Each end of a tilting box beam passes its load into a round boss, and this part joins the two. The box is 420 mm wide and 300 mm high outside, with skins of 6 mm at the sides and bottom and 12 mm on top, which end against the part. The boss is 280 mm across, centred on the box's outline, and lies on the outer face. Its M12 threads go right through, on circles of up to 250 mm, and must stay open at the back for drilling. Peak torque is 2.5 kN m, with up to 4.7 kN of weight and 2.3 kN m of bending. Forty are needed each year.

The part has to close the box and still leave the boss's threads open. A plate with one large round hole does both: 420 × 300 mm, 15 mm thick, laser-cut from S355.

The threads reach out to 250 + 12 = 262 mm, so the hole is 266 mm and the drill comes out into free space. The boss then laps the plate by 7 mm all round, enough to seat it flat and carry a fillet weld round its rim. The lap doesn't centre it: before tacking, the boss is set to within 1 mm, with its rim 10 mm from the plate's top and bottom edges and 70 mm from its sides, because the threads clear the hole's edge by only 2 mm.

At 2.5 kN m the rim sees 2.5 / 0.14 = 18 kN, spread over 880 mm of weld, or 20 N per millimetre. The bending adds 2.3 × 10⁶ / (π × 140²) = 37 N per millimetre.

Above and below the hole only 17 mm of plate remains. That strip sits directly against the top and bottom skins, which support it. No machining is needed here, since the boss is faced after welding.

CAD program (build123d, mm):

```python
"""Beam end."""

from build123d import *

BEAM_WIDTH = 420
BEAM_HEIGHT = 300
BEAM_END = 15
BOSS_D = 280
BOSS_LAP = 7
HIGH = (Align.CENTER, Align.CENTER, Align.MAX)


def outline(*points):
    """A closed outline through (x, y), or (x, y, radius) for a rounded corner."""
    with BuildSketch() as sketch:
        with BuildLine():
            Polyline(*[p[:2] for p in points], close=True)
        make_face()
        for p in points:
            if len(p) > 2:
                fillet(sketch.vertices().sort_by_distance((*p[:2], 0))[0], p[2])
    return sketch.sketch


def panel(x0, x1, y0, y1, radius=0):
    return outline(*[(x, y, radius)[:3 if radius else 2] for x, y in ((x0, y0), (x1, y0), (x1, y1), (x0, y1))])


def centred(width, height, radius=0):
    return panel(-width / 2, width / 2, -height / 2, height / 2, radius)


def holes(points, d, depth=None, on=Plane.XY):
    """Holes through the part, or from the plane down to a depth."""
    with Locations(on), Locations(*points):
        if depth:
            Cylinder(d / 2, depth, align=HIGH, mode=Mode.SUBTRACT)
        else:
            Hole(d / 2)


with BuildPart() as part:
    extrude(centred(BEAM_WIDTH, BEAM_HEIGHT), BEAM_END)
    holes([(0, 0)], BOSS_D - 2 * BOSS_LAP)

result = part.part
```
